The upper run of a robot's track belt is lifted by an idler, whose height sets the belt's tension. This part carries the idler and is set by hand from outside the hull.

Measured from its pivot, an M5 nut in the hull's side:
- A second M5 nut for clamping lies 40 mm away, toward the idler.
- At the middle setting the idler's axis is 78.2 mm away on the same line, 22 mm higher than the pivot.
- The idler must move at least 20 mm up and down.
- Its pin, 11.85 mm thick with an M6 thread in its end, starts 5 mm from the hull's side.
- The belt presses down with up to 145 N.
- The gap between hull and belt is those 5 mm; nothing on the hull's side of the part may stand out.
- Grit gets everywhere. Four a year.

A swinging plate needs no slides that grit could jam. It is laser cut from 4 mm 6061-T6, which leaves 1 mm of the gap for washers behind it.

The pivot is a 5.5 mm hole. An arc slot of the same width, 40 mm from it, lets the arm swing 19 degrees each way and moves the idler about 23 mm up or 26 mm down. To hold 145 N at 78 mm, the clamp must resist 145 x 78 / 40 = 283 N. At a friction of 0.15 that takes 1.9 kN of bolt pull, which an M5 gives.

The plate is broadest around the slot, to keep about 7 mm of metal beside its ends, and tapers toward the idler. The pin's M6 screw is countersunk from the hull's side. Its cone is 3.4 mm deep and so fits in the thickness.

CAD program (build123d, mm):

```python
"""Idler arm. Along x from its pivot."""

import math
from build123d import *

CLEAR = {2: 2.4, 2.5: 2.9, 3: 3.4, 4: 4.5, 5: 5.5, 6: 6.6, 8: 8.4}
SINK = 2.24  # ISO 10642 head across, in screw diameters
IDLER_Z = 162
ARM_PIVOT = (75, 140)
ARM_T = 4
ARM_CLAMP = 40
ARM_SWING = 19
ARM_L = math.hypot(ARM_PIVOT[0], IDLER_Z - ARM_PIVOT[1])
DOWN = (Align.CENTER, Align.CENTER, Align.MAX)
CUT = Mode.SUBTRACT


def polar(radius, angle, centre=(0, 0)):
    return centre[0] + radius * math.cos(math.radians(angle)), centre[1] + radius * math.sin(math.radians(angle))


def frame(origin, z, x=None):
    return Plane(origin=origin, x_dir=x, z_dir=z).location


def on(points, z, way=1):
    """Places at height z over the points, looking up or down."""
    return [frame((x, y, z), (0, 0, way), (1, 0, 0)) for x, y in points]


def countersunk(d, depth):
    Cylinder(CLEAR[d] / 2, depth, align=DOWN, mode=CUT)
    Cone(CLEAR[d] / 2, SINK * d / 2, (SINK * d - CLEAR[d]) / 2, align=DOWN, mode=CUT)


wide = polar(ARM_CLAMP + 2, ARM_SWING + 14)
with BuildPart() as arm:
    with BuildSketch():
        half = [(-9, -6), (wide[0], -wide[1]), (ARM_CLAMP + 10, -wide[1]), (ARM_L + 11, -8)]
        Polygon(*half, *[(x, -y) for x, y in half[::-1]], align=None)
        fillet(vertices(), 6)
        Circle(CLEAR[5] / 2, mode=CUT)
        with BuildLine(mode=Mode.PRIVATE):
            swing = CenterArc((0, 0), ARM_CLAMP, -ARM_SWING, 2 * ARM_SWING)
        SlotArc(swing, CLEAR[5], mode=CUT)
    extrude(amount=ARM_T)
    with Locations(*on([(ARM_L, 0)], 0, -1)):
        countersunk(6, ARM_T)

result = arm.part
```
